Where the mains cord enters a grill's housing, a loose part presses it against the housing and takes any pull before it reaches the terminals.

- Cord: round, rubber sheathed, 6.6 to 7.0 mm across.
- Housing side: three ribs across the cord, 8 mm apart, with rounded crests 1.6 mm wide. Datum: the middle rib's crest.
- Two bosses, 8 mm across, stand either side of the cord, 16 mm between centres, in line with the middle rib. Their faces are 6.7 mm above the crests. They take 3.5 mm thread-forming screws.
- The cord must bear a 100 N pull. Squeeze it by 10 to 25 %, without cutting the sheath.
- It lies beside live wiring and must insulate; the space gets warm.
- The clamp opens with a screwdriver, so that a cord can be replaced.
- 30,000 a year.

A flat bar would hold by squeeze alone. I add two ridges that press between the housing's three ribs, so the cord has to weave and a pull meets bends as well as friction.

The bar is PBT-GF30 V0, which insulates and bears the warmth, and it is moulded flat in a simple two-part tool. It measures 25 x 12 x 3 mm, with 4.2 mm holes 16 mm apart, and sits hard on the bosses, so the screws can't overtighten the cord.

The ridges are 2.5 mm high and stand 4 mm either side of the middle, halfway between the ribs. That leaves 4.2 mm of height between the crests, or about 5.4 mm measured slantwise from ridge to rib. A 6.8 mm cord is squeezed there by about a fifth. Rounded crests spare the sheath. At about 7 mm long, the ridges fit between the two bosses. The 100 N pull still needs a test on samples.

The part in FreeCAD (millimetres):

```python
"""Cord clamp, drawn upside down: z = 0 is the bar's outer face and the ridges point up.

The brief's datum, the middle rib's crest, lies at x = 0, y = 0, z = 9.7. The cord runs along y.
"""

import math

import FreeCAD as App
import Part
from FreeCAD import Vector

tapping_clear = 4.2
cord_d = 6.8
clamp_pitch = 16
clamp_l, clamp_w, clamp_t = 25, 12, 3
ridge_pitch, ridge_t, ridge_h = 8, 1.6, 2.5  # the cord weaves between two ridges and three ribs, squeezed by a fifth


def ridge(length, height, slope):
    """A rib of the cord clamp: its round crest lies along y on z = 0."""
    spread = 2 * height * math.tan(math.radians(slope))
    sections = []
    for grow, z in ((0, 0), (spread, height)):
        x, y = (ridge_t + grow) / 2, (length + grow) / 2
        sections.append(
            Part.makePolygon(
                [Vector(-x, -y, z), Vector(x, -y, z), Vector(x, y, z), Vector(-x, y, z), Vector(-x, -y, z)]
            )
        )
    body = Part.makeLoft(sections, True, True)
    crest = [
        e for e in body.Edges
        if abs(e.CenterOfMass.z) < 1e-4 and abs(e.CenterOfMass.x) > ridge_t / 4
    ]
    return body.makeFillet(ridge_t / 2 - 0.1, crest)


x, r = (clamp_l - clamp_w) / 2, clamp_w / 2
outline = Part.Wire([
    Part.LineSegment(Vector(-x, -r, 0), Vector(x, -r, 0)).toShape(),
    Part.Arc(Vector(x, -r, 0), Vector(x + r, 0, 0), Vector(x, r, 0)).toShape(),
    Part.LineSegment(Vector(x, r, 0), Vector(-x, r, 0)).toShape(),
    Part.Arc(Vector(-x, r, 0), Vector(-x - r, 0, 0), Vector(-x, -r, 0)).toShape(),
])
clamp = Part.Face(outline).extrude(Vector(0, 0, clamp_t))
for side in (-1, 1):
    clamp = clamp.cut(Part.makeCylinder(tapping_clear / 2, clamp_t, Vector(side * clamp_pitch / 2, 0, 0)))

crosswise = ridge(cord_d, ridge_h, 5)
crosswise.rotate(Vector(0, 0, 0), Vector(0, 0, 1), 90)
crosswise.rotate(Vector(0, 0, 0), Vector(1, 0, 0), 180)
for side in (-1, 1):
    clamp = clamp.fuse(crosswise.translated(Vector(0, side * ridge_pitch / 2, clamp_t + ridge_h)))

result = clamp
Part.show(result)
```
